- Centre piece of a walking robot's ankle: the shin pitches about one pin, the foot rolls about another, and both axes meet in one point.
- Pitch pin: 14.96 mm in diameter, sideways, with an 8.1 mm cross hole in its middle. It turns in the shin's fork, which is 25 mm wide inside.
- Roll pin: 7.96 mm, fore and aft, through that cross hole. It turns in the foot's two lugs, 34 mm apart inside.
- A 1 mm thrust washer lies on each of the four sides.
- Neither pin may turn or slide in the cross.
- Load: 5.1 kN down through the joint, from 0.6 kN of weight and 4.5 kN of pull from the rods at the heel, which is greatest at the ends of the pitch travel.
- Keep it low: the foot's floor is 40 mm below the centre.
- 200 a year.

Two crossing pins leave little metal between them, so I take 42CrMo4 steel, mill a plain block from bar and nickel plate it.

The gaps fix two sides. Less two washers and 0.1 mm of play at each, the block is 22.8 mm wide and 31.8 mm long. Its height of 22 mm leaves 3.5 mm above and below the 15 mm pitch bore, and stays far from the foot's floor.

The roll pin does two jobs. It carries the foot, and by passing through the pitch pin's cross hole it locks that pin in the block. In the block it bears on 8.4 mm at each end: 5,100 / (2 × 8.4 × 8) = 38 MPa.

One M4 set screw from above holds the roll pin, and so both. It sits 11.5 mm from the centre, with 2 mm of steel to the pitch bore and 2.4 mm to the end face.

The model, in FreeCAD:

```python
"""Ankle cross. A block on the pitch pin; the roll pin goes through both and locks them, and a set screw keeps it from turning"""

import FreeCAD as App
import Part
from FreeCAD import Vector

LEAD_IN = 0.5
CROSS_HALF = (11.4, 15.9)
CROSS_HEIGHT = 22
PITCH_PIN = 15
ROLL_PIN = 8
SET_SCREW_Y = 11.5


def bore(shape, mouth, inward, d, depth):
    """A round seat under a face, with its lead-in."""
    shape = shape.cut(Part.makeCylinder(d / 2, depth, mouth, inward))
    return shape.cut(Part.makeCone(d / 2 + LEAD_IN, d / 2, LEAD_IN, mouth, inward))


cross = Part.makeBox(2 * CROSS_HALF[0], 2 * CROSS_HALF[1], CROSS_HEIGHT,
                     Vector(-CROSS_HALF[0], -CROSS_HALF[1], -CROSS_HEIGHT / 2))
cross = cross.makeFillet(2, [e for e in cross.Edges if abs(e.Vertexes[0].X - e.Vertexes[1].X) > 1])
cross = bore(cross, Vector(CROSS_HALF[0], 0, 0), Vector(-1, 0, 0), PITCH_PIN, 2 * CROSS_HALF[0])
cross = bore(cross, Vector(0, -CROSS_HALF[1], 0), Vector(0, 1, 0), ROLL_PIN, 2 * CROSS_HALF[1])
cross = cross.cut(Part.makeCylinder(4 / 2, CROSS_HEIGHT / 2, Vector(0, SET_SCREW_Y, 0)))

result = cross
Part.show(result)
```
